In an oil pump's aluminium block, this part separates the delivery line, at up to 70 bar, from the return to the tank, and gives a 6 mm steel ball a seat. It stands in a 16 mm bore against a shoulder that narrows to 14 mm, our datum; the bore runs 9 mm from there and opens to 19 mm, the line crosses at 13 mm, and a plug closes the room at 22.5 mm. From the shoulder's side a 9.95 mm shuttle pushes the ball shut through a 4 mm stem with a 5.2 mm spring round it, with up to 545 N, and the ball's sealing area must stay under a fifth of the shuttle's. The oil is mineral; plan for 1,000 a year.

A fifth of the shuttle's 78 mm² is 15.6 mm², so the ball must seal on less than 4.45 mm. On a 90° cone a 6 mm ball touches at 6 × cos 45° = 4.24 mm, or 14.1 mm². The cone runs from the 4 mm bore out to 4.6 mm, so the contact lies within it.

The ball is pressed home on every stroke, so I turn the seat from quenched and tempered 42CrMo4. Land and cone are cut in one chucking and stay concentric.

The 15.95 mm land is 8 mm long and has a groove for a 13 × 1.5 O-ring, squeezed 20%. Line pressure holds it on the shoulder, so it needs no thread. A ball room 7.5 mm wide and 6 mm deep clears stem and spring. Behind the land a 10 mm tail leaves room for oil, which enters by a 3.5 mm cross hole at 13 mm. The tail ends 0.5 mm short of the plug, which keeps the seat from backing out.

CAD program (FreeCAD, mm):

```python
"""Vent seat. Parts the line from the tank's return; the residual ball lies in its mouth, and its tail ends at the end plug."""

import math

import FreeCAD as App
import Part
from FreeCAD import Vector

BLOCK_L = 105
OUTLET_X = 83
VENT_BORE = (16, 35)
EDGE = 0.5
VENT_D, VENT_LAND, VENT_TAIL, VENT_PLAY = 15.95, 8, 10, 0.5  # line pressure keeps the vent seat on its shoulder
VENT_GROOVE, VENT_CUP = (13.6, 2.5, 2.1), (4.6, 90)  # for the 13 x 1.5 ring; the seat's mouth and angle
BALL_ROOM, VENT_WAY, VENT_CROSS = (7.5, 6), 4, 3.5
RING_T = 1.5
PLUG_12_LENGTH = 14
VENT_X = BLOCK_L - VENT_BORE[1]
END_PLUG_X = BLOCK_L + RING_T - PLUG_12_LENGTH
VENT_L = END_PLUG_X - VENT_PLAY - VENT_X


def groove(size):
    """The section of a groove round the z axis."""
    d, z, w = size
    r = d / 2
    return Part.Face(Part.makePolygon([
        Vector(r, 0, z),
        Vector(r + w, 0, z),
        Vector(r + w, 0, z + w),
        Vector(r, 0, z + w),
        Vector(r, 0, z),
    ]))


def rims(part, z):
    """The circular edges at height z, smallest first."""
    edges = [e for e in part.Edges if isinstance(e.Curve, Part.Circle) and abs(e.CenterOfMass.z - z) < 0.01]
    return sorted(edges, key=lambda e: e.Curve.Radius)


seat = Part.makeCylinder(VENT_D / 2, VENT_LAND)
seat = seat.makeChamfer(EDGE / 2, rims(seat, 0))
seat = seat.cut(groove(VENT_GROOVE).revolve(Vector(0, 0, 0), Vector(0, 0, 1), 360))
seat = seat.fuse(Part.makeCylinder(VENT_TAIL / 2, VENT_L)).removeSplitter()

ball_room = Part.makeCylinder(BALL_ROOM[0] / 2, BALL_ROOM[1])
mouth = Vector(0, 0, BALL_ROOM[1])
way = Part.makeCylinder(VENT_WAY / 2, VENT_L, mouth)
cup_r = VENT_CUP[0] / 2
cup = Part.makeCone(cup_r, 0, cup_r / math.tan(math.radians(VENT_CUP[1] / 2)), mouth)
cross = Part.makeCylinder(VENT_CROSS / 2, 2 * VENT_D, Vector(0, -VENT_D, OUTLET_X - VENT_X), Vector(0, 1, 0))
for tool in (ball_room, way, cup, cross):
    seat = seat.cut(tool)

result = seat.removeSplitter()
Part.show(result)
```
